- Removable inner cover over the live parts of an outdoor breaker box.
- Datum: x from the middle, forward from the box's back, heights from 3 mm under the box.
- Box: 362 mm inside. Each wall has two dimples, 4 mm high, 12 narrowing to 4 mm: 90 forward at height 1,012, 101 forward at 1,033. They guide the top.
- Foot: tab face 100.5 forward, 10-32 screw at x = -29, height 12.5.
- Sixteen posts end 80.5 forward, at x = ±111 every 76.2 from 162.8, and ±120 at 704.
- Branch breakers: two columns of 21, pitch 25.4, from height 112; openings 59 mm wide, centred at x = ±36, closed until used. Shoulders 80.3 forward.
- Main breaker's bezel: 104 x 125 at height 806.
- Pull-ring clip: 12 mm wide, at height 93.
- Screw ends on the left wall reach x = -176.6 at heights 111 and 895, and x = -178.6 at 188.
- Door latch inside the right wall: it turns on a rivet 89 forward at height 26, whose head reaches x = 176.5. The hook reaches x = 178.3 and, when locked, 102.5 forward, through the plane of the cover's foot.
- Push by a hand: 100 N. Need: 10,000 a year.

Forty-two openings that must stay shut until wanted call for lanced twist-outs, so this is a die part in 1.5 mm galvanised steel, with steps and flanges folded on a brake.

The face's back lies on the posts at 80.5 mm, 0.2 mm off the breakers' shoulders. The foot steps forward to meet its tab. The head steps forward too and slides up between the dimples with about 0.5 mm on each side, so one screw at the foot holds the cover.

Each twist-out is sheared, stands 1.6 mm forward and hangs on 5 mm ties at its upper corners. Only 13 mm of sheet remains between the columns. A rib 2 mm high stiffens it, struck in three lengths.

Side flanges stiffen the edges, which are notched to x = -175.5 at the screw ends.

Under 100 N I estimate 1.6 mm of sag and 235 MPa in the ties. That is near yield and must be tested.

CAD program (build123d, mm):

```python
"""Dead front."""

from math import radians, tan
from build123d import *

NO10_CLEAR = 5.6
T, R = 1.5, 1.5  # sheet nearest to 16 gauge, inside bend radius
WIDTH = 365
DEPTH = 112
SIDE = WIDTH / 2
CUT = 0.1
TAB_X = -29
TAB_SCREW_Z = 12.5
FRONT_T = T
FACE, HEAD_APRON, FOOT_APRON = -82, -96.2, -102  # front faces
FRONT_SECTION = [(y + FRONT_T / 2, z) for y, z in [(FOOT_APRON, 5), (FOOT_APRON, 41), (FACE, 58), (FACE, 970), (HEAD_APRON, 985), (HEAD_APRON, 1061)]]
FRONT_SIDE, FRONT_NOTCHED, FRONT_FLANGE = 179.2, 175.5, 11
FRONT_FLANGES = [(-1, 119, 178), (-1, 195, 871), (1, 119, 964)]  # side, from, to
FRONT_NOTCHES = [(-1, 39, 119), (-1, 178, 195), (-1, 871, 903), (1, 0, 119), (1, 964, 968)]
LATCH_NOTCH = (170, 24)
DRAIN_X, DRAIN = 85, (35, 3)
PITCH, ROWS, ROW_0 = 25.4, 21, 112  # 1 in plug-in breakers
ROW_Z = [ROW_0 + (k + 0.5) * PITCH for k in range(ROWS)]
ROW_END = ROW_0 + ROWS * PITCH
TWIST_X, TWIST_W, TWIST_H, TIE = 36, 59, FRONT_T + CUT, 5
TWIST_LANCES = [(z - PITCH / 2, PITCH - TIE) for z in ROW_Z] + [(ROW_END, TIE)]
RIB_Z, RIB_L, RIB_W, RIB_H, RIB_R = (200, 383, 566), 176, 3, 2, 1.2  # the centre rib is struck in three lengths
CLIP_Z = 93
CLIP_WINDOW = (12.6, 19)
BREAKER_Z = 806
WELL_SIZE = (100, 121)
INSERT_WALL = 2
FRONT_WINDOW = tuple(size + 2 * INSERT_WALL + 0.6 for size in WELL_SIZE)


def strip(plane, points, start, end, t=T, r=R):
    """Bent sheet along a middle line in the plane, from start to end along its normal."""
    with BuildSketch(plane.offset(start)) as section:
        with BuildLine():
            FilletPolyline(*points, radius=r + t / 2)
        trace(line_width=t)
    extrude(section.sketch, amount=end - start, dir=plane.z_dir)


def slab(xs, ys, zs, mode=Mode.ADD):
    with Locations(tuple(sum(span) / 2 for span in (xs, ys, zs))):
        Box(*(abs(b - a) for a, b in (xs, ys, zs)), mode=mode)


y, through = FACE + FRONT_T / 2, (-DEPTH, 0)
with BuildPart() as front:
    strip(Plane.YZ, FRONT_SECTION, -FRONT_SIDE, FRONT_SIDE, FRONT_T, FRONT_T)
    for s, *span in FRONT_NOTCHES + FRONT_FLANGES:
        slab((s * FRONT_NOTCHED, s * SIDE), through, span, Mode.SUBTRACT)
    slab((LATCH_NOTCH[0], SIDE), through, (0, LATCH_NOTCH[1]), Mode.SUBTRACT)
    for s, *span in FRONT_FLANGES:
        x = s * (FRONT_SIDE - FRONT_T / 2)
        strip(Plane.XY, [(x - s * 10, y), (x, y), (x, FACE - FRONT_FLANGE)], *span, FRONT_T, FRONT_T)
    # centre rib: raised on the face, hollow behind
    for level, mode in ((FACE, Mode.ADD), (FACE + FRONT_T, Mode.SUBTRACT)):
        with BuildSketch(Plane.XZ.offset(-level)):
            with Locations([(0, z) for z in RIB_Z]):
                RectangleRounded(RIB_W + 2 * RIB_H, RIB_L + 2 * RIB_H, RIB_R + RIB_H)
        extrude(amount=RIB_H, taper=45, mode=mode)
    with BuildSketch(Plane.XZ):
        with Locations((0, BREAKER_Z)):
            RectangleRounded(*FRONT_WINDOW, 1)
        with Locations((0, CLIP_Z)):
            Rectangle(*CLIP_WINDOW)
        for z, length in TWIST_LANCES:
            with Locations([(s * TWIST_X, z + length / 2) for s in (-1, 1)]):
                Rectangle(TWIST_W + CUT, length)
        with Locations([(s * DRAIN_X, FRONT_SECTION[0][1] + DRAIN[1] / 2) for s in (-1, 1)]):
            Trapezoid(*DRAIN, 45)
        with Locations((TAB_X, TAB_SCREW_Z)):
            Circle(NO10_CLEAR / 2)
    extrude(amount=DEPTH, mode=Mode.SUBTRACT)
    # twist-outs: each steps forward from its root until it is sheared free
    with BuildSketch(Plane.YZ.offset(-TWIST_X), Plane.YZ.offset(TWIST_X)):
        for z, length in TWIST_LANCES:
            root, mitre = z + length, tan(radians(22.5))
            face, back = ([(y + v, root + T), (y + v, root - v * mitre), (y + v - TWIST_H, root - v * mitre - TWIST_H), (y + v - TWIST_H, z + TWIST_H * mitre)]
                          for v in (-FRONT_T / 2, FRONT_T / 2))
            Polygon(*face, *reversed(back), align=None)
    extrude(amount=(TWIST_W - CUT) / 2, both=True)

result = front.part
```
